Behind the flat-twin engine of an unmanned aircraft, this part joins the crankcase to four rubber mounts. Measured from the thrust line, the crankcase has M6 threads 42 mm to each side and 42 mm above and below, a generator 84 mm across sticks out aft between them, and the mounts sit 78 mm to each side and 64 mm above and below, each with a 30 mm cushion on either face of the part, centred by a 22 mm spigot 2.9 mm long, and a through bolt with a 28 mm washer. Engine and propeller weigh 10.5 kg, a hard landing makes that about 700 N, the torque peaks at 28 N m, the engine must stay on if the rubber fails, and ten are needed a year amid heat and petrol.

All the interfaces lie in one plane, so a flat plate does the job, and at ten a year a laser cuts it without tooling. I use 6 mm of 6061-T6: two 2.9 mm spigots meet inside each hole with 0.2 mm to spare, and petrol and heat don't hurt it.

The mount holes are 22 mm. The 28 mm washers can't pass them, so the engine stays captive even without its rubber. The mounts lie 101 mm from the thrust line, so peak torque puts only 28 / (4 × 0.101) = 69 N on each.

An 86 mm hole clears the generator by 1 mm all round, and four 6.6 mm holes take the engine's bolts. The outline, 192 × 164 mm, runs 3 mm outside the cushions. Four windows between the holes take out about 85 g.

The part in CadQuery (millimetres):

```python
"""Engine plate."""

import cadquery as cq

SIDES = (1, -1)  # right, left
THRUST_Z = 620
ENGINE_PLATE_T = 6
ISOLATOR_D = 30
ISOLATOR_HOLE = 22
MOUNTS = [(y, THRUST_Z + z) for y in (-78, 78) for z in (-64, 64)]
CASE_BOLTS = [(y, THRUST_Z + z) for y in (-42, 42) for z in (-42, 42)]


def patch(x0, x1, y0, y1, radius):
    """A rounded rectangle between these limits, as a plate from z = 0 up."""
    return (
        cq.Workplane("XY")
        .center((x0 + x1) / 2, (y0 + y1) / 2)
        .rect(abs(x1 - x0), abs(y1 - y0))
        .extrude(ENGINE_PLATE_T)
        .edges("|Z")
        .fillet(radius)
    )


y, z = MOUNTS[-1][0], MOUNTS[-1][1] - THRUST_Z
corner = ISOLATOR_D / 2 + 3
plate = (
    patch(-y - corner, y + corner, -z - corner, z + corner, corner)
    .faces(">Z")
    .workplane(origin=(0, 0, 0))
    .hole(86)
    .pushPoints([(y, z - THRUST_Z) for y, z in MOUNTS])
    .hole(ISOLATOR_HOLE)
    .pushPoints([(y, z - THRUST_Z) for y, z in CASE_BOLTS])
    .hole(6.6)
)
for side in SIDES:
    plate = plate.cut(patch(side * 58, side * 82, -36, 36, 11))
    plate = plate.cut(patch(-32, 32, side * 54, side * 70, 7))

result = plate
```
